- This column stands inside the base of a surgical arm and carries its first, upright joint. Datum: joint axis, bed face at z 0.
- Foot: a 96 mm recess with its floor at z 8; eight M4 screws from below at radius 44, 7° either side of each diagonal.
- Drive, inserted from below: body up to 70 mm across, with its circuit board at z 13; 57 mm nose above a shoulder at z 83; eight M3 threads on a 64 mm circle, the first at 22.5°.
- Wires and hands must reach the drive from the sides.
- Drum roof: O-ring, 90 mm bore and 3 mm cord, at z 79.5 to 83.
- Turret: underside at z 93. Its stop, a screw head 8.5 mm across at radius 40, hangs to z 89.5. It travels 160° each way from -y, then meets two 6 × 3.5 mm buffers and, at 163°, metal.
- Loads: 78 N m tilt, 64 N m about the axis.
- Yearly need: 50.

Seats for drive, foot and O-ring share one axis, so the piece is turned from 6061-T6 as a cup and milled afterwards. The foot is 96 mm across; above it the wall is 5 mm, 90 mm outside and 80 mm inside. The roof is 6 mm thick with a 57 mm bore for the drive's nose.

Two crossing cuts, 44 mm wide and up to z 71, open the sides and leave four legs on the diagonals, where the foot screws are. Each leg has about 100 mm². Tilted along a diagonal, the worst leg takes 78 / 0.085 = 918 N, some 9 MPa. The 64 N m about the axis bends them more, to about 34 MPa. Above the windows the wall stays whole for the O-ring.

The stop lug is milled from a turned rim, 3.5 mm high, so it clears the turret by 0.5 mm. The buffer pockets lie 4.5 mm inward of the screw head's path, so the head squeezes a buffer first and then lands on the lug's solid end.

The model, in CadQuery:

```python
"""J1 housing."""

import math
import cadquery as cq


def polar(r, angle, about=(0, 0)):
    return about[0] + r * math.cos(math.radians(angle)), about[1] + r * math.sin(math.radians(angle))


def bolt_circle(d, count, first=0, about=(0, 0)):
    return [polar(d / 2, first + 360 * k / count, about) for k in range(count)]


J1_FACE = 93
RANGE = (-160, 160)  # degrees
OVERRUN = 3  # from the end of a joint's range to its metal stop, most of it on a buffer
PLATE = 6
NOSE = 10
FIT = 0.03
BOND = 0.06
ROOM = 0.4
LEAD = 0.4
STAND_D, STAND_TOP_D, STAND_BORE, STAND_FOOT, STAND_WINDOW, STAND_ARCH = 96, 90, 80, 8, 44, 71
STOP_SCREW = 5
STOP_ANGLE = 90
BUFFER_D, BUFFER_H, BUFFER_MOUTH, BUFFER_SQUEEZE = 6, 3.5, 5.4, 1.2  # the head squeezes a buffer by a fifth, then lands on metal
J1_STOP_R = 40
J1_BUFFER_INSET, LUG_HALF, LUG_WALL = 4.5, 8.5, 2  # the J1 buffers lie inward of the head's way, so that it lands on the lug's solid end

DRIVE_D, DRIVE_SCREWS = 70, 8
DRIVE_PCD = DRIVE_D - 6
DRIVE_NOSE_D = DRIVE_D - 13

PITCH = {2: 0.4, 2.5: 0.45, 3: 0.5, 4: 0.7, 5: 0.8, 6: 1, 8: 1.25}  # ISO 261
CLEARANCE = {2.5: 2.9, 3: 3.4, 4: 4.5, 5: 5.5, 6: 6.6}  # ISO 273
HEAD = {2.5: 4.5, 3: 5.5, 4: 7, 5: 8.5, 6: 10}  # ISO 4762
BUFFER_PAST = (HEAD[STOP_SCREW] + BUFFER_D) / 2 - BUFFER_SQUEEZE


def turned(profile):
    """Revolves a profile of (radius, z) about z."""
    return cq.Workplane("XZ").polyline(profile).close().revolve(360, (0, 0, 0), (0, 1, 0))


def tapped_hole(d, depth):
    """Cutter for a blind tapped hole, from its mouth at the origin toward +z."""
    core, deep = (d - PITCH[d]) / 2, depth + 2 * PITCH[d]
    return turned([(0, 0), (d / 2, 0), (d / 2, depth), (core, depth), (core, deep), (0, deep + core * math.tan(math.radians(20)))])


def stop_arc(r, past):
    """Middle and half angle of the way of a stop screw's centre, lengthened by so many millimetres at each end."""
    low, high = RANGE
    return STOP_ANGLE + 180 - (low + high) / 2, (high - low) / 2 + OVERRUN + math.degrees(past / r)


def buffer_way(r):
    """Radius of the buffers' centres, and how far they lie past the ends of the stop screw's way."""
    inset = J1_BUFFER_INSET
    return r - inset, math.sqrt((BUFFER_PAST ** 2 - inset ** 2) / (1 - inset / r))


def buffer_spots(r):
    radius, past = buffer_way(r)
    middle, half = stop_arc(r, past)
    return [polar(radius, middle + side * half) for side in (1, -1)]


def arc_slot(plane, radius, width, middle, half):
    """A slot with round ends along an arc about the origin."""
    first, last = middle - half, middle + half
    inner, outer = radius - width / 2, radius + width / 2
    return (
        plane.moveTo(*polar(outer, first))
        .threePointArc(polar(outer, middle), polar(outer, last))
        .threePointArc(polar(width / 2, last + 90, polar(radius, last)), polar(inner, last))
        .threePointArc(polar(inner, middle), polar(inner, first))
        .threePointArc(polar(width / 2, first - 90, polar(radius, first)), polar(outer, first))
        .close()
    )


STAND_SCREWS = [polar((STAND_D + STAND_BORE) / 4, leg + side * 7) for leg in (45, 135, 225, 315) for side in (1, -1)]
STAND_TOP, LUG_R = J1_FACE - NOSE + PLATE, J1_STOP_R - J1_BUFFER_INSET - BUFFER_D / 2 - LUG_WALL


def stand_profile():
    """With the rim that the stop lug is milled from."""
    top, r, nose, bore = STAND_TOP, (STAND_D - FIT) / 2, DRIVE_NOSE_D / 2, STAND_BORE / 2
    return [
        (nose, top - LEAD), (nose + LEAD, top),
        (LUG_R, top), (LUG_R, top + BUFFER_H),
        (STAND_TOP_D / 2 - 0.5, top + BUFFER_H), (STAND_TOP_D / 2 - 0.5, top),
        (STAND_TOP_D / 2, top - 1.5), (STAND_TOP_D / 2, STAND_FOOT + 19),
        (r, STAND_FOOT + 16), (r, STAND_FOOT + LEAD), (r - LEAD, STAND_FOOT),
        (bore + LEAD, STAND_FOOT), (bore, STAND_FOOT + LEAD),
        (bore, top - PLATE), (nose + LEAD, top - PLATE), (nose, top - PLATE + LEAD),
    ]


stand = turned(stand_profile())

# windows between the legs
stand = stand.cut(cq.Workplane("XY").rect(2 * STAND_D, STAND_WINDOW).extrude(STAND_ARCH))
stand = stand.cut(cq.Workplane("XY").rect(STAND_WINDOW, 2 * STAND_D).extrude(STAND_ARCH))

# stop lug
top_plane = cq.Workplane("XY", origin=(0, 0, STAND_TOP))
lug = top_plane.center(0, STAND_TOP_D / 2).rect(2 * LUG_HALF, STAND_TOP_D).extrude(BUFFER_H)
stand = stand.cut(top_plane.circle(STAND_TOP_D / 2).extrude(BUFFER_H).cut(lug))

# the way of the screw's head, with a pocket for a buffer behind a narrow mouth at each end
for width, radius, past in ((HEAD[STOP_SCREW] + 2 * ROOM, J1_STOP_R, -ROOM), (BUFFER_MOUTH, *buffer_way(J1_STOP_R))):
    stand = stand.cut(arc_slot(top_plane, radius, width, *stop_arc(J1_STOP_R, past)).extrude(BUFFER_H))
stand = stand.cut(top_plane.pushPoints(buffer_spots(J1_STOP_R)).circle((BUFFER_D + BOND) / 2).extrude(BUFFER_H))

# gear mount
stand = stand.cut(
    top_plane.pushPoints(bolt_circle(DRIVE_PCD, DRIVE_SCREWS, 180 / DRIVE_SCREWS))
    .circle(CLEARANCE[3] / 2)
    .extrude(-PLATE)
)

# feet
foot_hole = tapped_hole(4, 10)
for x, y in STAND_SCREWS:
    stand = stand.cut(foot_hole.translate((x, y, STAND_FOOT)))

result = stand
```
